Tightened to 4.6 N m with a screwdriver, this screw clamps one copper or aluminium conductor, 14 to 4 AWG, in a terminal lug. From the lug's outer face inward there are 7 mm of M7 × 1 thread in aluminium, then an open window for the wire, whose far side lies at 14.0 mm. The screwdriver comes through a hole of 7.6 mm diameter in an insulating case, whose front face is 8.9 mm outside the lug. Backed off, the screw must leave the window quite clear, yet stay in its thread and behind the face of the case. Three lugs in each of 300,000 breakers make 900,000 screws a year.

A head would not pass the 7.6 mm hole with any useful width, so this is a headless M7 screw with a slot. At 900,000 a year it is formed in a header, slotted and thread-rolled, then hardened and zinc-plated.

Length is the main choice, and 12 mm meets both ends of travel. Backed off until its tip is level with the window, it stands 5 mm out of the lug, still 3.9 mm behind the case's face. Driven to the far side of an empty window, it keeps 5 mm in the thread.

At 4.6 N m the clamp force is about 4.6 / (0.2 × 0.007) = 3.3 kN. Over the thread's 29 mm² that is 114 MPa, light for hardened bolt steel.

The slot is 1.2 mm wide and 2 mm deep. Chamfers of 0.5 mm start the thread and take the sharp edge off the tip that meets the strands.

The model, in CadQuery:

```python
"""Lug screw. Z runs outward from the tip that meets the wire, at Z = 0, to the slotted end; the brief measures inward from the lug's outer face."""

import cadquery as cq

SCREW_D = 7
SCREW_L = 12

screw = (
    cq.Workplane("XY")
    .circle(SCREW_D / 2)
    .extrude(SCREW_L)
    .edges("%CIRCLE")
    .chamfer(0.5)
)
screw = (
    screw.faces(">Z")
    .workplane(origin=(0, 0, SCREW_L))
    .rect(2 * SCREW_D, 1.2)
    .cutBlind(-2)
)

result = screw
```
